This part is the floor and rear panel of a benchtop centrifuge, and closes a housing that is open by 264 x 304 mm below and 166 x 47 mm behind. From the centre of its underside (x right, y back, in mm), M4 threads hold pillars at (±92, -67/117), feet at (±110, -103/125) and motor mounts at (0, 77) and (±45, -1); M3 threads hold a supply at (-34, -98±27.5) and a resistor by two holes, at (102.1, 20.85) and (121.9, 39.15). An M4 earth stud at (-108, 70) and M3 board standoffs at (74±47.5, -111±30.5) are self-clinching, pressed into holes of 4 and 4.2 mm. The panel's outer face, at y = 150.5, takes a snap-in inlet (27.2 x 31.2 mm) at x = -58 and a switch (13 x 19.2 mm) at x = -18, both 27.5 mm up; cooling air passes through, a pull on the lid loads each front pillar with 101 N, and 3,000 are needed a year.

Feet, drive, mains parts and housing all need one floor, with a panel behind. At 3,000 a year I laser cut it from 2 mm galvanised steel, which needs no tool of its own, and bend up a panel 180 mm wide. The bend saves a joint and keeps floor and panel on one earth. The panel ends 51 mm above the underside, so it overlaps the rear opening by 4 mm at the top and 7 to 9 mm at each side. Slots 3 mm wide at the ends of the bend keep the sheet from tearing.

The floor measures 262.8 x 302.8 mm, 0.6 mm clear of the housing all round. Pillar holes are 5 mm, so that four M4 screws can all find their threads. Under an 8 mm screw head, 101 N presses with 101 / 31 = 3.3 MPa. Twelve slots in the floor and eight in the panel pass the air; at 3 mm wide they keep fingers out.

The model, in FreeCAD:

```python
"""Base. z = 0 is the bench that the feet stand on; the underside lies at z = 15."""

from math import cos, radians, sin

import FreeCAD as App
import Part
from FreeCAD import Vector

WIDTH = 270
DEPTH = 310
WALL = 3
CORNER = 8
FLOOR = 15
REAR_W = 160
AXIS_Y = 25
PILLARS = [(x, AXIS_Y + y) for x in (-92, 92) for y in (-92, 92)]
BASE_T, BASE_BACK, BASE_HIGH = 2, 150.5, 66
FEET = [(x, y) for x in (-110, 110) for y in (-103, 125)]
MOUNT_R = 52
MOUNTS = [(MOUNT_R * cos(radians(a)), AXIS_Y + MOUNT_R * sin(radians(a))) for a in (90, 210, 330)]
SUPPLY_AT = (-34, -98)
SUPPLY_PITCH = 55
POWER_AT = (74, -111)
POWER_W = 104
POWER_H = 70
POWER_HOLES = [(x * (POWER_W / 2 - 4.5), y * (POWER_H / 2 - 4.5)) for x in (-1, 1) for y in (-1, 1)]
STANDOFFS = [(POWER_AT[0] + x, POWER_AT[1] + y) for x, y in POWER_HOLES]
SUPPLY_SCREWS = [(SUPPLY_AT[0], SUPPLY_AT[1] + y * SUPPLY_PITCH / 2) for y in (-1, 1)]
INLET_X, ROCKER_X, MAINS_Z, EARTH_AT = -58, -18, 42.5, (-108, 70)
BRAKE_AT = (112, 30)
BRAKE_SCREWS = [(BRAKE_AT[0] + k * 9.9, BRAKE_AT[1] + k * 9.15) for k in (-1, 1)]  # 25 W housed resistor, holes 19.8 x 18.3


def slot(centre, length, along, through):
    """Cutter for a slot 3 wide in x, its length in the direction along."""
    side = Vector(1.5, 0, 0)
    end = along * (length / 2)
    straight = along * (length / 2 - 1.5)
    a, b = centre - side - straight, centre - side + straight
    c, d = centre + side + straight, centre + side - straight
    outline = [
        Part.LineSegment(a, b),
        Part.Arc(b, centre + end, c),
        Part.LineSegment(c, d),
        Part.Arc(d, centre - end, a),
    ]
    return Part.Face(Part.Wire([g.toShape() for g in outline])).extrude(through)


t, front, bend = BASE_T, WALL + 0.6 - DEPTH / 2, BASE_BACK - 2 * BASE_T
width = WIDTH - 2 * WALL - 1.2
along_y, along_z = Vector(0, 1, 0), Vector(0, 0, 1)

# floor plate
plate = Part.makeBox(width, -2 * front, t, Vector(-width / 2, front, FLOOR))
corners = [e for e in plate.Edges if abs(e.CenterOfMass.z - FLOOR - t / 2) < 0.1]
plate = plate.makeFillet(CORNER - WALL, corners)

below, up = FLOOR - 1, Vector(0, 0, t + 2)
cutters = [Part.makeBox(REAR_W + 24, 10, t + 2, Vector(-REAR_W / 2 - 12, bend, below))]
for x in (REAR_W / 2 + 11.5, -REAR_W / 2 - 11.5):  # bend reliefs
    cutters.append(slot(Vector(x, bend + 3, below), 12, along_y, up))
for d, places in ((4, [EARTH_AT]), (5, PILLARS), (4.5, MOUNTS + FEET), (4.2, STANDOFFS), (3.4, SUPPLY_SCREWS + BRAKE_SCREWS)):
    for x, y in places:
        cutters.append(Part.makeCylinder(d / 2, t + 2, Vector(x, y, below)))
for y in (POWER_AT[1], 75):  # vents
    for i in range(6):
        cutters.append(slot(Vector(POWER_AT[0] - 14 + 9 * (i - 2.5), y, below), 40, along_y, up))
plate = plate.cut(cutters)

# bend up to the rear panel
half = REAR_W / 2 + 10
section = Part.Face(Part.makePolygon([
    Vector(-half, bend, FLOOR),
    Vector(half, bend, FLOOR),
    Vector(half, bend, FLOOR + t),
    Vector(-half, bend, FLOOR + t),
    Vector(-half, bend, FLOOR),
]))
curve = section.revolve(Vector(0, bend, FLOOR + 2 * t), Vector(1, 0, 0), 90)

# rear panel
panel = Part.makeBox(2 * half, t, BASE_HIGH - FLOOR - 2 * t, Vector(-half, BASE_BACK - t, FLOOR + 2 * t))
corners = [e for e in panel.Edges if e.CenterOfMass.z > BASE_HIGH - 0.1 and abs(e.CenterOfMass.x) > half - 0.1]
panel = panel.makeFillet(3, corners)

inside, back = BASE_BACK - t - 1, Vector(0, t + 2, 0)
cutters = [
    # IEC 60320 C14 inlet with fuse drawer
    Part.makeBox(27.2, t + 2, 31.2, Vector(INLET_X - 27.2 / 2, inside, MAINS_Z - 31.2 / 2)),
    Part.makeBox(13, t + 2, 19.2, Vector(ROCKER_X - 13 / 2, inside, MAINS_Z - 19.2 / 2)),
]
for i in range(8):
    cutters.append(slot(Vector(38 + 9 * (i - 3.5), inside, MAINS_Z), 28, along_z, back))
panel = panel.cut(cutters)

result = plate.multiFuse([curve, panel]).removeSplitter()
Part.show(result)
```
